Two loose-cored motor leads, 4 and 3 mm thick, pass through a hollow steel journal in a robot's wrist and twist by ±125° at every cycle. They must not touch the steel or any sharp edge.

- Journal: bore 28 mm, length 18.5 mm, both bore edges chamfered 0.3 mm. Datum: its outer end.
- At the inner end a motor lies 4 mm beyond the journal.
- Fitting: by hand from the outer end, before the journal goes into the arm. No tools, no glue, and no screws in the journal.
- It must stay in place by itself for years, yet cost little to replace.
- The leads should keep as much of the bore as possible.
- Yearly need: 200.

A thin plastic tube that snaps into the bore does the job. At 200 a year a mould wouldn't pay, and slits with barbs cost nothing extra in powder printing. PA12 is tough enough to flex and smooth enough for the leads once tumbled.

The tube has 0.2 mm of play all round and a 1.3 mm wall, which leaves 25 of the 28 mm. A lip 31.6 mm across stops it at the outer end. At the inner end a barb stands 0.8 mm over the bore's radius and hooks behind the journal. Past the journal's 0.3 mm chamfer that gives it 0.5 mm of flat steel; a barb of 0.4 mm would have only 0.1 mm, less than the tube's play. The tube ends 2.2 mm beyond the steel, 1.8 mm short of the motor.

To let the barb pass, that end is slit into twelve fingers by cuts 0.8 mm wide and 16 mm long. Bending one in by 0.8 mm over 14 mm strains it by 1.5×1.3×0.8/14² = 0.8%, little for PA12. Both inner edges are rounded to 1.1 mm, where the leads bend over them.

The leads also rub across the slits as they twist, and square edges there would scrape them. So the slits' closed ends are round, and on the inside all their edges are rounded to 0.5 mm.

The part in build123d (millimetres):

```python
"""J5 liner, for the journal in the wrist. Z is the bore's axis and points outward: the journal's outer end lies at z = 2.5, its inner end at z = -16."""

import math
from collections import namedtuple
from build123d import *

FIT = 0.04  # off each spigot
LIGHT_PRESS = 0.01  # the inner ring of a large bearing on its ground seat
SLIP = 0.01  # the play of a bearing ring or a keyed hub that must slide on its seat
FLOAT = 0.5  # between an idle bearing and its journal's shoulder, so that the reducer alone sets the link sideways
CLEARANCE = {3: 3.4, 4: 4.5, 5: 5.5}


def circle_of(count, d, start=0):
    return [(d / 2 * math.cos(a), d / 2 * math.sin(a)) for a in (math.radians(start + 360 * k / count) for k in range(count))]


def toward(at, angle, along, across=0):
    c, s = math.cos(math.radians(angle)), math.sin(math.radians(angle))
    return at[0] + along * c - across * s, at[1] + along * s + across * c


TURRET_SEAM = 65
TURRET_CHEEK = 49
ARM_SEAM = 67
ARM_CHEEK = 49
ARM_HUB = 47.5
ELBOW_HALF = 47.5
FORE_SEAM = 40
FORE_CHEEK = 30.5
WRIST_HALF = 29
BEARINGS = {"6806": (30, 42, 7), "6902": (15, 28, 7), "6802": (15, 24, 5), "6800": (10, 19, 5), "6700": (10, 15, 4), "684": (4, 9, 4),
            "6812": (60, 78, 10), "6810": (50, 65, 7), "6809": (45, 58, 7), "6708": (40, 50, 6), "6707": (35, 44, 5)}
Taps = namedtuple("Taps", "face spots d depth through", defaults=[False])
Drills = namedtuple("Drills", "face spots d depth head", defaults=[None])  # head: (diameter, depth) of a counterbore, or "sunk"
Turned = namedtuple("Turned", "z0 outside inside grooves cuts", defaults=[(), (), ()])
J5_SPRING_ROOM = 1.5
Journal = namedtuple("Journal", "bearing cheek gap flange_d flange bore holes screw play tight shoulder", defaults=[FLOAT, LIGHT_PRESS, 2])
JOURNALS = {"J2": Journal("6812", TURRET_SEAM - TURRET_CHEEK, TURRET_CHEEK - ARM_HUB, 84, 4, 46, circle_of(6, 74), 4),
            "J3": Journal("6810", ARM_SEAM - ARM_CHEEK, ARM_CHEEK - ELBOW_HALF, 74, 3, 42, circle_of(6, 64, 45), 4),
            "J5": Journal("6707", FORE_SEAM - FORE_CHEEK, FORE_CHEEK - WRIST_HALF, 54, 2.5, 28, circle_of(4, 46, 22.5), 3, J5_SPRING_ROOM, -SLIP, 3)}


def journal_pilot(journal):
    return BEARINGS[journal.bearing][0] + journal.shoulder


def journal_blank(journal):
    seat, _, width = BEARINGS[journal.bearing]
    reach, top = journal.cheek + journal.gap, Plane.XY.offset(journal.flange)
    jacks = [toward((0, 0), angle + 180 / len(journal.holes), *journal.holes[0]) for angle in (0, 180)]
    return Turned(-reach - width, [(seat + journal.tight, width + journal.play), (journal_pilot(journal) - FIT, reach - journal.play), (journal.flange_d, journal.flange)],
                  [(journal.bore, width + reach + journal.flange)], (),
                  [Drills(top, journal.holes, CLEARANCE[journal.screw], journal.flange), Taps(top, jacks, journal.screw, journal.flange, True)])


LINER_WALL, LINER_PLAY, LINER_BARB, LINER_LIP = 1.3, 0.2, 0.8, 2  # the barb stands so far over the bore, to hook past its chamfer; length of each lip
LINER_FINGERS, LINER_SLIT = 12, (0.8, 16)  # its barbed end is slit, so that it can give way: width, length
LINER_EDGE = 0.5  # round on the slits' inner edges, across which the leads rub
journal = JOURNALS["J5"]

inner, outer = journal_blank(journal).z0 - LINER_PLAY, journal.flange
outside, barb = journal.bore / 2 - LINER_PLAY, journal.bore / 2 + LINER_BARB
bore, rim = outside - LINER_WALL, outside + LINER_LIP
with BuildPart() as part:
    with BuildSketch(Plane.XZ):
        Polygon((bore, inner - LINER_LIP), (outside, inner - LINER_LIP), (barb, inner - 0.5), (barb, inner), (outside, inner), (outside, outer),
                (rim, outer), (rim, outer + LINER_WALL), (bore, outer + LINER_WALL), align=None)
        fillet(vertices().group_by(Axis.X)[0], LINER_WALL - 0.2)
    revolve(axis=Axis.Z)
    # The slits are cut outward from within the bore, clear of the seam where the revolved tube closes
    tip, starts = inner - LINER_LIP, circle_of(LINER_FINGERS, 2 * (bore - LINER_WALL), 180 / LINER_FINGERS)
    with BuildSketch(*(Plane((u, v, tip), x_dir=(0, 0, 1), z_dir=(u, v, 0)) for u, v in starts)):
        SlotOverall(2 * LINER_SLIT[1], LINER_SLIT[0])
    extrude(amount=4 * LINER_WALL, mode=Mode.SUBTRACT)
    # The round runs on from each closed end along both sides of its slit
    middles = [(edge, edge @ 0.5) for edge in edges()]
    fillet([edge for edge, at in middles if math.hypot(at.X, at.Y) < bore + 0.1 and abs(at.Z - tip - LINER_SLIT[1]) < LINER_SLIT[0] / 2], LINER_EDGE)

result = part.part
```
